Datum: centre of the cold-plate face, z up. The part encloses and insulates a 1700 V power switch.

- Sits on a metal baseplate, 137 x 187 x 5 mm; must hold liquid gel to z 18.5 until it cures. Four 3 mm screws come from below at (±60, ±57).
- M6 heads with 12 mm washers need access from above at x ±62, y ±28.5 and ±85.5.
- Goes down over six ready-bent copper tabs, top z 38, reaching from x ±9.6 to ±30.3, M8 holes at x ±20, y -48, 13.5 and 75. The tabs are 29 mm wide at -x and 25 mm at +x, and end 10 mm beyond the holes toward +y. Resin must tie their uprights to it.
- Two nut carriers, 162 x 18.8 x 15.2 mm, enter afterwards beneath the tabs and must stay in.
- Three upright strips, 9 x 1 mm, pass through and are folded over M4 nuts at (47, -79.5), (42, -41.5) and (42, -20.5), seat z 27.5. Each strip stands 6.5 mm from its nut's centre toward +y.
- 28 mm surface path between poles and to the baseplate.
- 100 N per tab; swings of 100 K; V-0.
- Bay 145 x 195 mm; 20,000 a year.

Resin ties the copper uprights to this case, so it should expand much as copper does. Glass-filled PPS comes close along the ribs and is V-0. It is injection moulded with 3 mm walls, a 2.5 mm deck and draft.

Two ribs rise to z 36.2, with windows that clear the bent tabs by 0.6 a side at the top and, after draft, 0.46 at the narrowest. Channels in the ribs take the nut carriers from the far end. A tongue in each channel floor carries a 0.8 mm barb. Pressing it flat strains its root by about 3 × 1.5 × 0.8/(2 × 17²) = 0.6%. Pockets behind the uprights take the resin.

The groove between the ribs, 4 mm moats round the M4 seats, a trench and three end flutes lengthen the surface paths. Without the flutes the way out along a channel to the baseplate would be 27.8 mm.

Recesses 14 mm wide admit the M6 washers. Underneath, a rebate 0.8 deep takes sealant, while lands round the four screws rest on the plate and set its thickness.

The part in build123d (millimetres):

```python
"""Housing."""

from math import copysign, radians, tan
from build123d import *

BASE_W, BASE_L, BASE_T, BASE_R = 137, 187, 5, 6
MOUNT_PITCH = 57
SCREW_X = 60
SCREWS = [(x * SCREW_X, y * MOUNT_PITCH) for x in (-1, 1) for y in (-1, 1)]
CASE_W, CASE_L, DECK_Z, SKIRT = 140, 190, 26.5, 1
RECESS_W, RECESS_X, CORNER_R, EDGE_R, ROOT_R = 14, 55.5, 2, 1, 0.8
RIB_W, RIB_Z, GROOVE_Z = 24.5, 36.2, 29
MOAT_W, MOAT_L, MOAT_GAP = 13.4, 17, 1.5  # a creepage moat round each auxiliary terminal
MOAT_DEPTH, GROOVE_DEPTH, MOAT_PAD_L = 4, 1, 22
TRENCH, TRENCH_W, TRENCH_L = (37, -70), 2, 22  # a creepage trench between the collector sense terminal and the emitter's rib
FLUTE_L, FLUTE_W, FLUTE_DEPTH, FLUTE_R, FLUTE_PITCH, FLUTE_Z, FLUTES = 64, 2, 1.5, 0.5, 4, 14, 3  # creepage flutes across the far end
WALL, DECK_T, THIN, FLOOR, CORE_STEP = 3, 2.5, 2, 1.5, 0.5
DRAFT, FINE_DRAFT = 1, 0.5
PLAY, METAL_PLAY, SKIRT_PLAY, WINDOW_PLAY = 0.2, 0.3, 0.4, 0.6  # a side: at a nut bar, a stamping, the baseplate, a main terminal
BOSS_D, LAND_D, PILOT_D, BEAD_T = 8, 5.6, 2.6, 0.8
GEL_Z = 18.5
PITCH = 61.5
ROW_X = 20
HOLE_Y = 13.5
TOP_Z = 38
SECTIONS = (-PITCH, 0, PITCH)
LEG_X = 9.6
TAB_END = 23.5
COLLECTOR_TAB, EMITTER_TAB = 29, 25
ANCHOR_W = 20
ANCHOR_X = 6.8
TABS = [(-1, COLLECTOR_TAB), (1, EMITTER_TAB)]
MAIN_LEGS = [Pos(0, y + TAB_END - tab / 2) * Rot(0, 0, 90 - 90 * side) for side, tab in TABS for y in SECTIONS]
AUX = [(47, -79.5), (42, -41.5), (42, -20.5)]
AUX_Z = 27.5
AUX_T = 1
AUX_W = 9
AUX_NOSE = 6.5
AUX_BACK = 7
AUX_DEPTH = 8
AUX_WELL = 4.6
FUNNEL = 30
POUR_GAP = 1.2
ISLAND_Y, MOAT_Z = AUX_BACK - AUX_T - METAL_PLAY, DECK_Z - MOAT_DEPTH
BAR_L, BAR_X0, BAR_X1 = 162, 11.5, 30.3
SCREW_DEPTH = 16
WELL_FLOOR = 1
AUX_NUT_PLAY = 0.2
LEAD_IN = 0.8
LATCH_W, LATCH_L, LATCH_SLIT, BARB_H, BARB_L, BARB_LAND = 6, 20, 1.2, 0.8, 3, 0.6
M4_FLATS = 7
M4_HEIGHT = 3.2
BAR_W, BAR_X, BAR_Z = BAR_X1 - BAR_X0, (BAR_X0 + BAR_X1) / 2, TOP_Z - SCREW_DEPTH - WELL_FLOOR
CHANNEL_Y = HOLE_Y - BAR_L / 2 - PLAY
TROUGH_Z = BAR_Z - FLOOR
BARB_Y = HOLE_Y - PITCH / 2 + FLOOR / 2 + PLAY
AUX_SEAT_Z = AUX_Z - AUX_T - METAL_PLAY


def lean(height, draft=DRAFT):
    return height * tan(radians(draft))


def case_outline():
    """The footprint, cut back round the eight mounting screws."""
    with BuildSketch() as outline:
        Rectangle(CASE_W, CASE_L)
        with GridLocations(CASE_W, MOUNT_PITCH, 2, 2):
            SlotOverall(CASE_W - 2 * RECESS_X, RECESS_W, mode=Mode.SUBTRACT)
        with GridLocations(CASE_W, CASE_L, 2, 2):
            RectangleRounded(CASE_W - 2 * RECESS_X, CASE_L - 3 * MOUNT_PITCH + RECESS_W, RECESS_W / 2, mode=Mode.SUBTRACT)
        fillet([v for v in outline.vertices() if abs(v.X) > CASE_W / 2 - 0.1 or abs(v.Y) > CASE_L / 2 - 0.1], CORNER_R)
    return outline.sketch


def case_floor():
    # The footprint inside the walls
    with BuildSketch() as floor:
        add(case_outline())
        offset(amount=-WALL, kind=Kind.INTERSECTION)
    return floor.sketch


def screw_bosses():
    # Each is tied to its side wall
    with BuildSketch() as bosses:
        with Locations(*SCREWS):
            Circle(BOSS_D / 2)
        with Locations(*[(copysign((SCREW_X + BASE_W / 2) / 2, x), y) for x, y in SCREWS]):
            Rectangle(BASE_W / 2 - SCREW_X, THIN)
    return bosses.sketch


def tab_windows(play):
    # The bent main tabs pass through these as the housing comes down
    with BuildSketch() as windows:
        for side, tab in TABS:
            with Locations((side * (LEG_X + BAR_X1) / 2, TAB_END - tab / 2)), GridLocations(0, PITCH, 1, 3):
                Rectangle(BAR_X1 - LEG_X + 2 * play, tab + 2 * play)
    return windows.sketch


def aux_socket():
    # A slot through the moat's floor, over a funnel that finds the upright terminal and dips to the gel
    with BuildPart() as socket:
        for amount, taper in (FLOOR, 0), (GEL_Z + FLOOR - MOAT_Z, -FUNNEL):
            with BuildSketch(Plane.XY.offset(MOAT_Z - FLOOR)):
                with Locations((0, ISLAND_Y)):
                    Rectangle(AUX_W + 2 * METAL_PLAY, METAL_PLAY + AUX_T + POUR_GAP, align=(Align.CENTER, Align.MIN))
            extrude(amount=amount, taper=taper)
    return socket.part


def housing_room():
    # The inside of the housing, which is open toward the baseplate
    foot, ceiling, inner_l = BASE_T + BEAD_T, DECK_Z - DECK_T, CASE_L - 2 * (WALL + CORE_STEP)
    with BuildPart() as room:
        with BuildSketch(Plane.XY.offset(foot)):
            add(case_floor())
        extrude(amount=ceiling - foot, taper=DRAFT)
        # Troughs for the nut bars
        with BuildSketch(Plane.XY.offset(TROUGH_Z)):
            with GridLocations(2 * ROW_X, 0, 2, 1), Locations((0, CHANNEL_Y - THIN)):
                Rectangle(RIB_W, CASE_L, align=(Align.CENTER, Align.MIN))
        extrude(amount=ceiling - TROUGH_Z, taper=-DRAFT, mode=Mode.SUBTRACT)
        # Cores under the groove and the closed ends of the ribs
        with BuildSketch(Plane.XY.offset(ceiling)):
            Rectangle(2 * ROW_X - RIB_W - 2 * CORE_STEP, inner_l)
        extrude(amount=GROOVE_Z - DECK_Z, taper=DRAFT)
        with BuildSketch(Plane.XY.offset(ceiling)):
            with GridLocations(2 * ROW_X, 0, 2, 1), Locations((0, CHANNEL_Y - DECK_T)):
                RectangleRounded(RIB_W - 2 * THIN, inner_l / 2 + CHANNEL_Y - DECK_T, EDGE_R, align=(Align.CENTER, Align.MAX))
        extrude(amount=RIB_Z - DECK_Z, taper=DRAFT)
        # A walled pocket for each main anchor, and a lead-in under each window
        with BuildSketch(Plane.XY.offset(TROUGH_Z)):
            with Locations(*MAIN_LEGS), Locations((LEG_X, 0)):
                Rectangle(LEG_X - ANCHOR_X + FLOOR, ANCHOR_W + 2 * FLOOR, align=(Align.MAX, Align.CENTER))
        extrude(amount=DECK_Z - TROUGH_Z, taper=-FINE_DRAFT, mode=Mode.SUBTRACT)
        with BuildSketch(Plane.XY.offset(DECK_Z)):
            with Locations(*MAIN_LEGS), Locations((LEG_X, 0)):
                Rectangle(LEG_X - ANCHOR_X, ANCHOR_W, align=(Align.MAX, Align.CENTER))
        extrude(amount=TROUGH_Z - DECK_Z, taper=-FINE_DRAFT)
        with BuildSketch(Plane.XY.offset(TROUGH_Z + LEAD_IN)):
            add(tab_windows(WINDOW_PLAY - lean(RIB_Z - TROUGH_Z - LEAD_IN, FINE_DRAFT)))
        extrude(amount=-LEAD_IN, taper=-45)
        # A pad under the trench and each moat, with a boss for the auxiliary screw and the terminal's socket
        socket = aux_socket()
        mouth = socket.bounding_box()
        with BuildSketch(Plane.XY.offset(MOAT_Z - FLOOR)):
            with Locations(*AUX), Locations((0, -MOAT_L / 2 - FLOOR)):
                Rectangle(MOAT_W + 2 * FLOOR, MOAT_PAD_L, align=(Align.CENTER, Align.MIN))
            with Locations(TRENCH):
                Rectangle(TRENCH_W + 2 * FLOOR, TRENCH_L + 2 * FLOOR)
        extrude(amount=ceiling - MOAT_Z + FLOOR, taper=-DRAFT, mode=Mode.SUBTRACT)
        with BuildSketch(Plane.XY.offset(GEL_Z)):
            with Locations(*AUX):
                Circle(AUX_WELL / 2 + FLOOR)
                with Locations((0, mouth.center().Y)):
                    RectangleRounded(mouth.size.X + 2 * FLOOR, mouth.size.Y + 2 * FLOOR, FLOOR)
        extrude(amount=ceiling - GEL_Z, taper=-DRAFT, mode=Mode.SUBTRACT)
        with Locations(*AUX):
            add(socket)
        with BuildSketch(Plane.XY.offset(foot)):
            add(screw_bosses())
        extrude(amount=ceiling - foot, taper=-FINE_DRAFT, mode=Mode.SUBTRACT)
        # A rebate for the seal bead, and one for the baseplate
        with BuildSketch(Plane.XY.offset(BASE_T)):
            add(case_outline())
            offset(amount=(BASE_W - CASE_W) / 2 + SKIRT_PLAY)
            with Locations(*SCREWS):
                Circle(LAND_D / 2, mode=Mode.SUBTRACT)
        extrude(amount=BEAD_T)
        with BuildSketch(Plane.XY.offset(BASE_T)):
            RectangleRounded(BASE_W + 2 * SKIRT_PLAY, BASE_L + 2 * SKIRT_PLAY, BASE_R)
        extrude(amount=-SKIRT)
        with BuildSketch(Plane.XY.offset(BASE_T)):
            with Locations(*SCREWS):
                Circle(PILOT_D / 2)
        extrude(amount=ceiling - BASE_T, taper=FINE_DRAFT)
    return room.part


def end_flutes():
    # They lengthen the way from the last terminals' legs, out along the nut bars' joints and down to the baseplate
    with BuildPart() as flutes:
        with BuildSketch(Plane.XZ.offset(-CASE_L / 2)):
            with Locations((0, FLUTE_Z)), GridLocations(0, FLUTE_PITCH, 1, FLUTES):
                SlotOverall(FLUTE_L, FLUTE_W)
        extrude(amount=FLUTE_DEPTH, taper=DRAFT)
        fillet(flutes.edges().group_by(Axis.Y)[0], FLUTE_R)
    return flutes.part


bottom = BASE_T - SKIRT
with BuildPart() as ribs:
    with BuildSketch(Plane.XZ) as section:
        with Locations((0, DECK_Z)):
            Rectangle(2 * ROW_X + RIB_W + 4 * ROOT_R, DECK_T, align=(Align.CENTER, Align.MAX))
            Rectangle(2 * ROW_X, GROOVE_Z - DECK_Z, align=(Align.CENTER, Align.MIN))
            with GridLocations(2 * ROW_X, 0, 2, 1):
                Trapezoid(RIB_W + 2 * lean(RIB_Z - DECK_Z), RIB_Z - DECK_Z, 90 - DRAFT, align=(Align.CENTER, Align.MIN))
        fillet([v for v in section.vertices() if DECK_Z - 0.1 < v.Y < GROOVE_Z + 0.1 and abs(v.X) < ROW_X + RIB_W / 2 + ROOT_R], ROOT_R)
    extrude(amount=CASE_L / 2, both=True)
    with BuildSketch(Plane.XY.offset(bottom)):
        Rectangle(CASE_W, CASE_L)
    extrude(amount=TOP_Z, taper=DRAFT, mode=Mode.INTERSECT)
with BuildPart() as housing:
    with BuildSketch(Plane.XY.offset(bottom)):
        add(case_outline())
    extrude(amount=DECK_Z - bottom, taper=DRAFT)
    fillet(housing.edges().group_by(Axis.Z)[-1], EDGE_R)
    add(ribs.part)
    add([housing_room(), end_flutes()], mode=Mode.SUBTRACT)
    # Channels for the nut bars, open at the far end, with a window for each tab to pass
    with BuildSketch(Plane.XY.offset(RIB_Z)):
        with GridLocations(2 * BAR_X, 0, 2, 1), Locations((0, CHANNEL_Y)):
            Rectangle(BAR_W + 2 * PLAY, CASE_L, align=(Align.CENTER, Align.MIN))
    extrude(amount=BAR_Z - RIB_Z, taper=FINE_DRAFT, mode=Mode.SUBTRACT)
    with BuildSketch(Plane.XY.offset(RIB_Z)):
        add(tab_windows(WINDOW_PLAY))
    extrude(amount=TROUGH_Z - RIB_Z, taper=FINE_DRAFT, mode=Mode.SUBTRACT)
    # A tongue in each channel's floor, whose barb springs up behind a rib of the nut bar
    with BuildSketch(Plane.XY.offset(BAR_Z)):
        with GridLocations(2 * BAR_X, 0, 2, 1), Locations((0, BARB_Y + BARB_L - LATCH_L)):
            Rectangle(LATCH_W + 2 * LATCH_SLIT, LATCH_L + LATCH_SLIT, align=(Align.CENTER, Align.MIN))
            Rectangle(LATCH_W, LATCH_L, align=(Align.CENTER, Align.MIN), mode=Mode.SUBTRACT)
    extrude(amount=-FLOOR, mode=Mode.SUBTRACT)
    with BuildSketch(Plane.YZ.offset(-BAR_X), Plane.YZ.offset(BAR_X)):
        with Locations((BARB_Y, BAR_Z)):
            Polygon((0, 0), (BARB_L, 0), (BARB_LAND, BARB_H), (0, BARB_H), align=None)
    extrude(amount=LATCH_W / 2, both=True)
    # Each auxiliary nut sits in an island inside its moat; two grooves run on from the first to the end face
    with BuildSketch(Plane.XY.offset(DECK_Z)):
        with Locations(*AUX):
            RectangleRounded(MOAT_W, MOAT_L, EDGE_R)
        with Locations(TRENCH):
            SlotOverall(TRENCH_L, TRENCH_W, rotation=90)
    extrude(amount=-MOAT_DEPTH, taper=FINE_DRAFT, mode=Mode.SUBTRACT)
    with BuildSketch(Plane.XY.offset(AUX_SEAT_Z)):
        with Locations(*AUX), Locations((0, -AUX_NOSE)):
            RectangleRounded(MOAT_W - 2 * MOAT_GAP, AUX_NOSE + ISLAND_Y, ROOT_R, align=(Align.CENTER, Align.MIN))
    extrude(amount=MOAT_Z - AUX_SEAT_Z, taper=-FINE_DRAFT)
    with BuildSketch(Plane.XY.offset(DECK_Z)):
        with Locations(AUX[0]), Locations((0, -AUX_NOSE)), GridLocations(MOAT_W - MOAT_GAP, 0, 2, 1):
            Rectangle(MOAT_GAP, CASE_L, align=(Align.CENTER, Align.MAX))
    extrude(amount=-GROOVE_DEPTH, mode=Mode.SUBTRACT)
    # Pockets for the auxiliary nuts, and wells for their screws
    with BuildSketch(Plane.XY.offset(AUX_SEAT_Z)):
        with Locations(*AUX):
            RegularPolygon((M4_FLATS + AUX_NUT_PLAY) / 2, 6, major_radius=False, rotation=30)
    extrude(amount=-M4_HEIGHT, taper=FINE_DRAFT, mode=Mode.SUBTRACT)
    with BuildSketch(Plane.XY.offset(AUX_SEAT_Z)):
        with Locations(*AUX):
            Circle(AUX_WELL / 2)
    extrude(amount=AUX_Z - AUX_DEPTH - AUX_SEAT_Z, taper=FINE_DRAFT, mode=Mode.SUBTRACT)

result = housing.part
```
